Eight of these wheels guide the two rubber tracks of a 273 kg mower, which makes 2,400 a year. Each runs on the track's inner face, 50 mm from its own axis, and must straddle a double row of guide teeth, 65 mm wide and 20 mm high. It turns on two sealed ball bearings, 20 × 47 × 14 mm, whose inner faces lie 70 mm apart about the wheel's middle, with a 26 mm axle collar between them. The bearings come with corrugated tolerance rings for a 48 mm bore and with DIN 472 circlips of the same size. The supports on either side are 116 mm apart. On a stone, one wheel can carry 1,340 N. Mud, water and sun are normal, with wheel temperatures up to 60 °C.

In wet grit, paint on a steel running face would soon wear through and rust. Acetal needs no coating, weighs little and turns easily from tube, so no mould has to be paid for. The tube must be a black, UV-stabilised grade, because natural white acetal chalks and cracks in the sun.

The wheel is 100 mm in diameter and 110 mm wide, leaving 3 mm each side. A waist 70 mm wide and 22 mm deep clears the guide teeth by 2.5 mm at the flanks and 2 mm at the tips. It leaves two 20 mm rims to carry the track. The 40 mm bore passes the axle collar and still leaves an 8 mm wall under the waist.

A bearing pressed straight into acetal would come loose: at 60 °C the seat outgrows it by about 0.19 mm. The 48 mm seats therefore take the tolerance rings, which spring after the growth. Each seat ends at a shoulder and has a 50.5 mm groove for its circlip. Both are cut from the end faces, under the rims where the wall is thick. The thinnest place is at the shoulders, level with the waist's flanks: there a neck of 56 mm outside and 48 mm inside, 4 mm thick, joins each rim to the middle. A side push of 1,340 N at the rim's edge, 50 mm from the axis, bends and pulls it with 8.4 + 2.1 = 10.5 MPa, and perhaps three times that in the sharp corners. Acetal at 60 °C yields at about 40 MPa, so the neck holds.

CAD program (build123d, mm):

```python
"""Roller."""

from build123d import *

UP = (Align.CENTER, Align.CENTER, Align.MIN)
GUIDE_H = 20
ROLLER_D = 100
WHEEL_W = 110
WHEEL_WAIST = 70
WHEEL_BORE = 40
WAIST_DEPTH = GUIDE_H + 2
WHEEL_BEARING = (20, 47, 14)  # 6204
WHEEL_SEAT_D = 48
AXLE_COLLAR_L = 70
CIRCLIP_GROOVE = 50.5
CIRCLIP_SLOT = 1.85
WHEEL_SHOULDER, CIRCLIP_Z = AXLE_COLLAR_L / 2 - 0.1, AXLE_COLLAR_L / 2 + WHEEL_BEARING[2] + 0.1  # from the wheel's middle


def rims(part, *diameters):
    """The circular edges of these diameters."""
    return part.edges().filter_by(GeomType.CIRCLE).filter_by(lambda e: any(abs(2 * e.radius - d) < 0.001 for d in diameters))


d = ROLLER_D

with BuildPart() as part:
    Cylinder(d / 2, WHEEL_W)
    with BuildSketch(Plane.XZ):
        with Locations((d / 2, 0)):
            Rectangle(2 * WAIST_DEPTH, WHEEL_WAIST)
    revolve(axis=Axis.Z, mode=Mode.SUBTRACT)
    Hole(WHEEL_BORE / 2)
    for turn in (0, 180):
        with Locations(Rotation(turn, 0, 0) * Pos(0, 0, WHEEL_SHOULDER)):
            Cylinder(WHEEL_SEAT_D / 2, WHEEL_W, align=UP, mode=Mode.SUBTRACT)
        with Locations(Rotation(turn, 0, 0) * Pos(0, 0, CIRCLIP_Z)):
            Cylinder(CIRCLIP_GROOVE / 2, CIRCLIP_SLOT, align=UP, mode=Mode.SUBTRACT)
    for edges, size in ((rims(part, d).group_by(Axis.Z), 2), (rims(part, WHEEL_SEAT_D).group_by(Axis.Z), 1)):
        chamfer(edges[0] + edges[-1], size)

result = part.part
```
